A drone's 6 kg lithium battery is lifted, carried and pulled out by its lid, which also closes a case 92 x 244 mm at the rim. From the rim's middle: the case takes 2.9 mm tapping screws at ±36, ±126; a bridge handle bolts on with M5 screws 62 mm to each side; a push button with an M10 neck sits at 22, 92 and reaches 14 mm down; and at each long end a spring catch comes in to 129.8 mm from the middle, 5 mm above the rim, with 132 mm free below it. Jerks at the handle reach three times the weight, the cells may overheat, rain and chemicals fall on it, and 20,000 are needed a year.

A lid over lithium cells should not feed a fire, and flame-retardant PC-ABS would also be tough enough to lift by. But the solvents in many crop sprays crack PC-ABS where it is strained, as round the handle's screws, and the battery could then fall. So I choose a flame-retardant PC-PBT blend, which resists them far better. The case is strained in the same way round the lid's tapping screws, so I ask its designer for the same blend. Before the lid goes into production, screwed-up lids must still be soaked in the sprays and then pulled with 180 N.

It is a hood 36 mm high with 3 mm walls, which leaves room for the button's body and its leads. The sides lean in by 4° for the mould, and the top edge is rounded by 8 mm, so it sheds water and survives drops.

At the rim a 3 mm flange widens the lid to 263.6 mm. It covers the case's screw places, and its ends slip under the catches with 2 mm of overlap and 0.2 mm to spare at each side. The screws stand outside the hood, where a driver reaches them. A jerk of 180 N gives each of the four 45 N.

The handle's two 5.5 mm holes and the button's 10.5 mm hole pierce the flat top, so their screws and nut seat squarely.

The lid lies flat on the case, and laid on dry it would let rain and spray creep in at the rim and round the handle's screws. So at assembly the rim and the handle's feet are bedded in neutral-cure silicone. The lid is screwed down while this is wet, so that it squeezes out and doesn't lift the flange into the catches.

A case sealed like this would trap the gas of an overheated cell. So the flat top has a 20 mm hole at 0, -92, under a stuck-on breathable membrane that bursts under gas pressure. A membrane 30 mm across lies flat there, 5 mm clear of both the handle's foot and the rounded edge.

The part in CadQuery (millimetres):

```python
"""Battery lid, moulded in flame-retardant PC-PBT. The middle of the case's rim is at (0, 0, 478); X runs along its short side, Z up."""

import cadquery as cq

BATTERY_L = 92
BATTERY_W = 244
BATTERY_SEAM = 478
BATTERY_TOP = 514


def prism(length, width, radius, z0, z1, draft):
    """The rounded oblong at z0, extruded to z1; it narrows by the draft on the way."""
    oblong = cq.Sketch().rect(length, width).vertices().fillet(radius).reset()
    return cq.Workplane("XY", origin=(0, 0, z0)).placeSketch(oblong).extrude(z1 - z0, taper=draft)


LEDGE_Y = 131.8
LID_SCREWS = [(x, y) for x in (-36, 36) for y in (-126, 126)]
HANDLE_Y = 62
BUTTON = (22, 92)
VENT, VENT_D = (0, -92), 20  # under a stuck-on membrane that bursts under gas pressure

lid = prism(BATTERY_L, BATTERY_W, 12, BATTERY_SEAM, BATTERY_TOP, 4).faces(">Z").edges().fillet(8)
lid = lid.union(prism(BATTERY_L + 1, 2 * LEDGE_Y, 6, BATTERY_SEAM, BATTERY_SEAM + 3, 1))
room = prism(BATTERY_L - 6, BATTERY_W - 6, 9, BATTERY_SEAM, BATTERY_TOP - 3, 4).faces(">Z").edges().fillet(5)
lid = lid.cut(room)

ledge = cq.Workplane("XY", origin=(0, 0, BATTERY_SEAM + 3))
top = cq.Workplane("XY", origin=(0, 0, BATTERY_TOP))
lid = lid.copyWorkplane(ledge).pushPoints(LID_SCREWS).hole(3.2, 3)
lid = lid.copyWorkplane(top).pushPoints([(0, -HANDLE_Y), (0, HANDLE_Y)]).hole(5.5, 3)
lid = lid.copyWorkplane(top).pushPoints([BUTTON]).hole(10.5, 3)
lid = lid.copyWorkplane(top).pushPoints([VENT]).hole(VENT_D, 3)

result = lid
```
